A guide roller turns on two 6204 ball bearings on a fixed stud. One end screw clamps the inner rings, and this part passes its force on.

- The stud's journal is 20 mm thick and ends 0.5 mm short of the ring's face. It has an M6 thread in its centre.
- The inner ring is 20 mm inside and about 28.6 mm outside. The seal and the outer ring beyond it turn, and must not be touched.
- The M6 button head is 10.5 mm across.
- Clamping force up to 8 kN, without dishing onto the stud's end.
- Wet, gritty surroundings.
- 120 a year.

The outside is 27 mm: wide enough to bear on the ring from 20 mm outward, and still inside the ring's 28.6 mm edge, so it can't rub on the seal.

Between the screw head and the ring it bridges the hollow over the stud's end. If it bent by 0.5 mm it would land on the stud and stop clamping, so it is 6 mm thick, far stouter than a standard washer. Under the edge of the head, 8 kN shears it with 8,000 / (π × 10.5 × 6) = 40 MPa.

The hole is 6.6 mm for the M6 screw, and a 1 mm chamfer breaks the outer edge on the head's side. Free-cutting steel suits a part that is turned and parted off from bar, then faced so that both sides are parallel. Zinc plating covers it.

CAD program (build123d, mm):

```python
"""Stud washer."""

from math import acos, sin, tan
from build123d import *

CLEAR = {3: 3.4, 4: 4.5, 5: 5.5, 6: 6.6, 8: 9, 10: 11, 12: 13.5, 16: 17.5}
PIN_CAP_T = 6


def outline(points):
    """A face through (u, v) or (u, v, corner radius)."""
    corners = []
    for before, (u, v, *r), after in zip(points[-1:] + points[:-1], points, points[1:] + points[:1]):
        p = Vector(u, v)
        if not r or not r[0]:
            corners.append([p])
            continue
        a, b = (Vector(*before[:2]) - p).normalized(), (Vector(*after[:2]) - p).normalized()
        half = acos(a.dot(b)) / 2
        corners.append([p + a * (r[0] / tan(half)), p + (a + b).normalized() * (r[0] / sin(half) - r[0]), p + b * (r[0] / tan(half))])
    edges = []
    for this, following in zip(corners, corners[1:] + corners[:1]):
        if len(this) == 3:
            edges.append(Edge.make_three_point_arc(*this))
        if (this[-1] - following[0]).length > 1e-6:
            edges.append(Edge.make_line(this[-1], following[0]))
    face = Face(Wire(edges))
    return face if face.normal_at().Z > 0 else -face


def turn(profile):
    """Revolves the half section (r, z) about z."""
    revolve(Plane.XZ * outline(profile), Axis.Z)


d = 27
screw = 6

with BuildPart() as cap:
    turn([(CLEAR[screw] / 2, 0), (d / 2, 0), (d / 2, PIN_CAP_T - 1), (d / 2 - 1, PIN_CAP_T), (CLEAR[screw] / 2, PIN_CAP_T)])

result = cap.part
```
